An 18 kg reactor is lifted by two hooks, one at its front left and one at its rear right. The part to design clamps the upper yoke along one side and takes one of the hooks.

Measured from the middle one of three bolts:
- Bolts at 0 and ±70 mm on one level, M6 in 8 mm tubes, with 18 mm washers.
- Keep between 13 mm below and 17.5 mm above the bolts. A winding is below, and labels are read from above.
- Hook up to 10 mm thick, 100 mm to the left, pulling up with 180 N.
- On the front one, a terminal block is held by an M3 screw, 35 mm to the right and 2 mm above the bolts.
- The back bears on three tie plates, which earth it.

The same part should serve front and rear.

All the interfaces lie in one plane, so a flat bar is enough. It is stamped from 3 mm DC01, tapped M3 and painted, with the earth contacts masked. Turned end for end, it serves at the rear and puts the second ear on the opposite corner.

The bar is 27 mm high with its middle 2 mm above the bolts, so it spans 11.5 mm below them to 15.5 mm above. This keeps it inside the limits and still covers the washers.

The hook's slot is 11 x 19 mm, with 4 mm of metal above and below. Treated as a short beam across the slot with fixed ends, the upper 4 mm sees about 31 MPa at 180 N. At the end bolt, 30 mm from the hook, the bending stress is about 17 MPa.

The bolt holes are 8.5 mm for the tubes. The ear's end has 4 mm corner radii, the other end 1.5 mm.

The part in CadQuery (millimetres):

```python
"""Top clamp. A flat bar with a lifting ear at one end and a tapped hole, which only the front bar uses, for the terminal block."""

import cadquery as cq

LIMB = 35
PITCH = 70
YOKE_L = 2 * PITCH + LIMB
BOLT_HOLE = 8.5
CORNER_R = 4
BAR_T, BAR_H, BAR_RISE, BAR_R = 3, 27, 2, 1.5  # the bar's middle lies above the bolts
EAR_END, EAR_X, EAR_SLOT_L, EAR_SLOT_W = 111, 100, 19, 11
TB_X = PITCH / 2
TB_THREAD = 3

bar = (
    cq.Workplane("XY")
    .center(-EAR_END, BAR_RISE)
    .rect(EAR_END + YOKE_L / 2, BAR_H, centered=(False, True))
    .extrude(BAR_T)
)
bar = bar.edges("|Z and <X").fillet(CORNER_R)
bar = bar.edges("|Z and >X").fillet(BAR_R)

holes = (
    cq.Workplane("XY")
    .rarray(PITCH, 1, 3, 1)
    .circle(BOLT_HOLE / 2)
    .extrude(BAR_T)
)
ear_slot = (
    cq.Workplane("XY")
    .center(-EAR_X, BAR_RISE)
    .slot2D(EAR_SLOT_L, EAR_SLOT_W, 90)
    .extrude(BAR_T)
)
tb_hole = (
    cq.Workplane("XY")
    .center(TB_X, BAR_RISE)
    .circle(TB_THREAD / 2)
    .extrude(BAR_T)
)

result = bar.cut(holes).cut(ear_slot).cut(tb_hole)
```
